People move this bedside lamp by its candle cup, pushing sideways with up to 8 N and sometimes leaning on it with 20 N. The cup stands on a dish that is flat to radius 15 mm and then rises at 12 degrees to radius 43. A spigot of 13.7 mm diameter comes 2.7 mm up through the dish and must centre the cup. In the cup stands a candle tube 26.9 mm in diameter and 53 long, which is pressed down by a central 10.08 mm pipe and so clamps the cup too. The shade's lower rim hangs 59 mm above the dish, and fingers need room below it. The cup is in full view indoors; 2,000 are needed a year.

The cup is a handle first, so it has a shape that fingers find: a 36 mm waist under a rounded rim 48 mm across. At 40 mm high it leaves nearly 19 mm below the shade.

It is turned from C360 brass bar. That needs no dedicated tool, and gives crisp beads and a solid feel.

The 3 mm floor has a 14 mm hole for the spigot. A recess 27.4 mm across and 3 deep holds the foot of the candle tube with 0.25 mm all round, so the tube stands central without a fastener. Above the recess the well widens, which leaves a visible gap around the candle.

Underneath, a flat 30 mm across sits on the dish's flat. From there the foot rises at 36 degrees, steeper than the dish, so the two touch only where they are clamped.

The part in FreeCAD (millimetres):

```python
"""Cup."""

import FreeCAD as App
import Part
from FreeCAD import Vector

COVE_R = 0.6
CUP_H, CUP_RIM, CUP_BEAD, CUP_TOP_R, CUP_WAIST_R, CUP_FOOT_R = 40, 24, 2.5, 20.5, 18, 20.5
CUP_SEAT_R, CUP_MOUTH_R, CUP_WELL_R, CUP_FLOOR, CUP_RECESS_R, CUP_RECESS = 15, 18, 15, 3, 13.7, 3
SPIGOT_CLEAR = 14


def corners(body, *points):
    return [
        e for e in body.Edges
        if isinstance(e.Curve, Part.Circle)
        and (round(e.Curve.Radius, 3), round(e.Curve.Center.z, 3)) in points
    ]


under_rim, well = CUP_H - 2 * CUP_BEAD, CUP_FLOOR + CUP_RECESS
outline = Part.makePolygon([Vector(r, 0, z) for r, z in [
    (CUP_RIM - CUP_BEAD, CUP_H), (CUP_MOUTH_R, CUP_H), (CUP_WELL_R, well), (CUP_RECESS_R, well), (CUP_RECESS_R, CUP_FLOOR),
    (SPIGOT_CLEAR / 2, CUP_FLOOR), (SPIGOT_CLEAR / 2, 0), (CUP_SEAT_R, 0), (CUP_FOOT_R, 4), (CUP_FOOT_R, 7.5),
    (CUP_WAIST_R, 10), (CUP_TOP_R, under_rim), (CUP_RIM - CUP_BEAD, under_rim),
]])
bead = Part.Arc(
    Vector(CUP_RIM - CUP_BEAD, 0, under_rim),
    Vector(CUP_RIM, 0, CUP_H - CUP_BEAD),
    Vector(CUP_RIM - CUP_BEAD, 0, CUP_H),
).toShape()
profile = Part.Face(Part.Wire(outline.Edges + [bead]))
cup = profile.revolve(Vector(0, 0, 0), Vector(0, 0, 1), 360)
cup = cup.makeFillet(2, corners(cup, (CUP_FOOT_R, 4), (CUP_FOOT_R, 7.5), (CUP_WAIST_R, 10)))
cup = cup.makeFillet(COVE_R, corners(cup, (CUP_TOP_R, under_rim), (CUP_MOUTH_R, CUP_H)))

result = cup
Part.show(result)
```
